Under a soldering station's stand, a panel 248 mm behind the front closes off the equipment bay. At each side an upright ties the lower side rail to the middle one there.

- Lower rail's top is 106 mm above the floor, the middle rail's underside 460 mm; both rails are 40 mm wide tubes.
- The upright stands between 245 and 285 mm from the stand's front, flush with the rails' sides.
- Joined to both rails for good, before coating.
- Must take a kick of 200 N at mid-height.
- Dry indoor use, floor cleaning.
- 400 a year.

The rails are 40 mm wide and the upright has to sit flush with them, so a 40 x 40 tube is the natural section. It is S235, sawn square to 354 mm, which is the gap between the rails, and welded at both ends.

A wall of 1.5 mm is ample. A 200 N kick in the middle gives 200 x 354 / 4 = 17,700 N mm, and with a section modulus of about 2,750 mm³ that is 6 MPa. The wall is set by easy welding, not by strength.

Both ends meet closed rail walls, so welding would seal hot air inside. A 4.5 mm hole in one wall, halfway along, lets it out. The post is powder coated with the finished stand.

The part in OpenSCAD (millimetres):

```openscad
// Knee post.

$fn = 96;

TUBE = 40;
TUBE_R = 3;
RAIL_WALL = 1.5;
LOW_RAIL_Z = 66;
MID_RAIL_Z = 460;
BAY_Z = LOW_RAIL_Z + TUBE;
KNEE_H = MID_RAIL_Z - BAY_Z;
eps = 0.01;

// A rounded rectangle, centred on the origin.
module patch(u, v, radius) {
    offset(r = radius)
        square([u - 2 * radius, v - 2 * radius], center = true);
}

// Rectangular tube along x on z = 0, with a vent for welding.
module tube(length, height, wall) {
    difference() {
        translate([0, 0, height / 2])
            rotate([90, 0, 90])
                linear_extrude(length, center = true)
                    difference() {
                        patch(TUBE, height, TUBE_R);
                        patch(TUBE - 2 * wall, height - 2 * wall, TUBE_R - wall);
                    }
        translate([0, 0, -eps])
            cylinder(d = 4.5, h = wall + 2 * eps);
    }
}

tube(KNEE_H, TUBE, RAIL_WALL);
```
